Design the body of a small guide carriage. It carries a machine table along a rail on two rows of balls, which return through the body. Datum: bed surface, rail's middle, body's mid-length.

- Rail: 12 mm wide, 8 mm high; bed shoulder beside it up to 2.5 mm high.
- Table: face at 13 mm, sides at ±13.5 mm, one of them against a shoulder 4 mm deep with a 0.3 mm root radius. Four M3 threads at ±10 mm across, ±7.5 mm along, with 3 mm of full thread.
- Balls: 2.381 mm; loaded rows at ±6.15 mm, return rows at ±10.75 mm, all 5.9 mm high; contact at 45°.
- End caps: each has two 3.06 mm bosses, 0.6 mm high, at ±7.3 mm and 10.3 mm high. M1.6 screws through them reach 4.1 mm past the end face.
- Length: up to 32 mm.
- Load: 3.92 kN down, up or sideways.
- Quantity: 100,000 a year.

Raceways must be hard while small threads beside thin walls stay tough, so the steel is 16MnCr5, carburised at the raceways. The body is sawn from bar, drilled, milled, broached, hardened, ground and lapped.

A length of 21.7 mm gives 17.7 mm of full-depth raceway and room for seven balls a row. Each contact then bears 3920 / (14 × cos 45°) = 396 N. The last 2 mm at each end fall away at 0.7°, so balls load gently. A half-round run-out at each raceway's root frees the lap.

The return bores are 2.6 mm. The table holes are drilled 5 mm deep with flat bottoms, which keeps 0.8 mm over the bores; a 118° point would leave 0.24 mm. Seats of 3 mm grip the caps' bosses by 0.06 mm.

A shallow recess between the top lands cuts the ground area. A 0.6 mm side groove ends the reference face, and 0.4 mm chamfers clear the shoulder's root.

The part in CadQuery (millimetres):

```python
"""Block."""

from math import radians, sqrt, tan
import cadquery as cq

BALL_D = 2.381
ROW_X, ROW_Z = 6.15, 5.9  # centre of the loaded row
ARCH_R, BALL_PLAY = 0.53 * BALL_D, 0.001  # Gothic arch at 45 degrees; the play is set by ball grade
ARCH_OFFSET = (ARCH_R - BALL_D / 2 - BALL_PLAY) / sqrt(2)
TURN_R = 2.3
RETURN_D = 2.6
RETURN_X = ROW_X + 2 * TURN_R
BLOCK_W, BLOCK_L, BLOCK_TOP, BLOCK_BOTTOM = 27, 21.7, 13, 3
BLOCK_CHAMFER = 0.4  # clears the root of the table's shoulder
RECESS_W, RECESS_DEPTH = 12, 0.3
SIDE_GROOVE_Z, SIDE_GROOVE_W, SIDE_GROOVE_DEPTH = 7, 0.6, 0.25  # run-out under the reference face
CHANNEL_W, CHANNEL_TOP, CHANNEL_R = 12.8, 8.4, 0.8
TABLE_X, TABLE_Y, TABLE_CSK = 20, 15, 3.2
TABLE_D, TABLE_PITCH, TABLE_CORE, TABLE_DEPTH = 3, 0.5, 2.5, 3.5  # M3, with the standard's depth of full thread
TABLE_THREAD = TABLE_DEPTH + 1.5 * TABLE_PITCH  # with the tap's lead
TABLE_DRILL = TABLE_THREAD + 1.5 * TABLE_PITCH  # flat-bottomed, to keep a wall over the return bore
RELIEF_W, RELIEF_X = 0.8, 7.6  # half-round run-out for the lap at the raceway's root
CROWN_L, CROWN_ANGLE = 2, 0.7  # each end of a raceway falls away, so that the balls take up their load gently
MOUTH_D = 2.9  # lead-in of raceways and return bores
SEAT_D, SEAT_DEPTH = 3, 0.8  # takes the cap's boss
SCREW_X, SCREW_Z = 7.3, 10.3
SCREW_D = 1.6
SCREW_CORE = 1.25
SCREW_THREAD = 4.7
SCREW_DRILL = 5.3
DRILL_POINT = 118
SIDES = (-1, 1)


def pair(x, z):
    return [(side * x, z) for side in SIDES]


def point_length(d):
    return d / 2 / tan(radians(DRILL_POINT / 2))


def end_faces(length):
    return [cq.Plane(origin=(0, side * length / 2, 0), xDir=(-side, 0, 0), normal=(0, side, 0))
            for side in SIDES]


def gothic_groove(y):
    """Outline of the right-hand groove, which opens toward -x, in the cross-section at y."""
    x = ROW_X - ARCH_OFFSET
    half_width = sqrt(ARCH_R**2 - ARCH_OFFSET**2)
    rise = ARCH_R - ARCH_OFFSET
    return (
        cq.Workplane("XZ", origin=(0, y, 0))
        .moveTo(x - half_width, ROW_Z)
        .threePointArc((x, ROW_Z + rise), (x + half_width, ROW_Z))
        .threePointArc((x, ROW_Z - rise), (x - half_width, ROW_Z))
        .close()
    )


# A blind thread with its core hole and drill point, from z = 0 down
screw_hole = (
    cq.Workplane("XZ")
    .polyline([
        (0, 0), (0, -SCREW_DRILL - point_length(SCREW_CORE)), (SCREW_CORE / 2, -SCREW_DRILL),
        (SCREW_CORE / 2, -SCREW_THREAD), (SCREW_D / 2, -SCREW_THREAD), (SCREW_D / 2, 0),
    ])
    .close()
    .revolve(360, (0, 0, 0), (0, 1, 0))
    .val()
)

channel = (
    cq.Workplane("XY")
    .box(CHANNEL_W, 2 * BLOCK_L, 2 * CHANNEL_TOP)
    .edges("|Y")
    .fillet(CHANNEL_R)
)
raceways = gothic_groove(0).extrude(BLOCK_L, both=True).mirror("YZ", union=True)

crown = cq.Solid.extrudeLinear(
    gothic_groove(CROWN_L - BLOCK_L / 2).val(),
    [],
    cq.Vector(tan(radians(CROWN_ANGLE)), -1, 0) * (2 * CROWN_L),
)
crowns = cq.Workplane(obj=crown).mirror("YZ", union=True).mirror("XZ", union=True)

block = (
    cq.Workplane("XZ")
    .moveTo(0, (BLOCK_TOP + BLOCK_BOTTOM) / 2)
    .rect(BLOCK_W, BLOCK_TOP - BLOCK_BOTTOM)
    .extrude(BLOCK_L / 2, both=True)
    .edges("|Y")
    .chamfer(BLOCK_CHAMFER)
    .cut(channel)
    .cut(raceways)
    .moveTo(0, ROW_Z)
    .slot2D(2 * RELIEF_X, RELIEF_W)
    .extrude(BLOCK_L, both=True, combine="cut")
    .moveTo(0, BLOCK_TOP)
    .rect(RECESS_W, 2 * RECESS_DEPTH)
    .extrude(BLOCK_L, both=True, combine="cut")
    .pushPoints(pair(BLOCK_W / 2, SIDE_GROOVE_Z))
    .rect(2 * SIDE_GROOVE_DEPTH, SIDE_GROOVE_W)
    .extrude(BLOCK_L, both=True, combine="cut")
)
block = (
    block.copyWorkplane(cq.Workplane("XY", origin=(0, 0, BLOCK_TOP)))
    .rarray(TABLE_X, TABLE_Y, 2, 2)
    .hole(TABLE_D, TABLE_THREAD)
    .rarray(TABLE_X, TABLE_Y, 2, 2)
    .cskHole(TABLE_CORE, TABLE_CSK, 90, TABLE_DRILL)
    .cut(crowns)
)
for end in end_faces(BLOCK_L):
    block = (
        block.copyWorkplane(cq.Workplane(end))
        .pushPoints(pair(RETURN_X, ROW_Z))
        .cskHole(RETURN_D, MOUTH_D, 90, BLOCK_L / 2)
        .pushPoints(pair(ROW_X, ROW_Z))
        .cskHole(BALL_D / 2, MOUTH_D, 90, BALL_D)
        .pushPoints(pair(SCREW_X, SCREW_Z))
        .hole(SEAT_D, SEAT_DEPTH)
        .pushPoints(pair(SCREW_X, SCREW_Z))
        .cutEach(lambda loc: screw_hole.moved(loc), True)
    )

result = block
```
